A V wheel under a carriage must be pressed against its rail after assembly, by shifting its axis at least 0.8 mm either way, and this bush between wheel and carriage plate does that. The plate is 7 mm thick here with a 20 mm hole; a 15 mm stud passes up through the wheel bearing and the bush to an M14 nut that clamps the stack, and the bearing's inner ring must sit 13.05 mm below the plate. The turning wheel's top face is 9 mm below the plate, with an opening 26 mm across round the wheel's axis; the fitter reaches in only from the side, the wheel sees up to 2 kN sideways, and 320 bushes are needed a year.

The bore sits 1 mm off the spigot's axis, so a quarter turn from neutral moves the wheel 1 mm in or out. The load can turn the bush with at most 2 kN × 1 mm = 2 N m, which the clamped nut holds by friction.

A hexagon, 24 mm across flats, takes a spanner from the side. It is 8.05 mm high and stays 0.95 mm above the turning wheel. Below it a 21 mm nose, 5 mm long, enters the wheel's opening and sets the bearing's height. Even on its far side the nose reaches only 11.5 mm from the wheel's axis, within the 13 mm there.

The spigot is 6.5 mm long, short of the 7 mm plate, so the nut's force goes through the plate. Its wall is 1.5 mm at the thinnest, which is why the bush is steel. C45 is turned, bored off centre and blackened.

The model, in OpenSCAD:

```openscad
// Eccentric bush.

$fn = 96;

RAIL_H = 24;
V_T = 12;
V_Z = RAIL_H - V_T / 2;
CAR_Z = 39;
ECCENTRIC = 1;
RACE_BORE = 15;
RACE_W = 15.9;
BUSH_NOSE_D = 21;
BUSH_NOSE = 5;
BUSH_COLLAR = 24;
BUSH_D = 20;
BUSH_IN = 6.5;
FIT = 0.03;
BUSH_H = CAR_Z - V_Z - RACE_W / 2;
LEAD = 0.5;  // lead-in chamfers
eps = 0.01;

module bore(d, depth) {
    translate([0, 0, -depth - eps])
        cylinder(d = d, h = depth + 2 * eps);
}

r = (BUSH_D - FIT) / 2;

module bush() {
    difference() {
        union() {
            rotate_extrude()
                polygon([
                    [0, -BUSH_H],
                    [BUSH_NOSE_D / 2, -BUSH_H],
                    [BUSH_NOSE_D / 2, 0],
                    [r, 0],
                    [r, BUSH_IN - LEAD],
                    [r - LEAD, BUSH_IN],
                    [0, BUSH_IN]
                ]);
            translate([0, 0, BUSH_NOSE - BUSH_H])
                cylinder(r = BUSH_COLLAR / 2 / cos(30), h = BUSH_H - BUSH_NOSE, $fn = 6);
        }
        translate([ECCENTRIC, 0, BUSH_IN])
            bore(RACE_BORE + FIT, BUSH_H + BUSH_IN);
    }
}

bush();
```
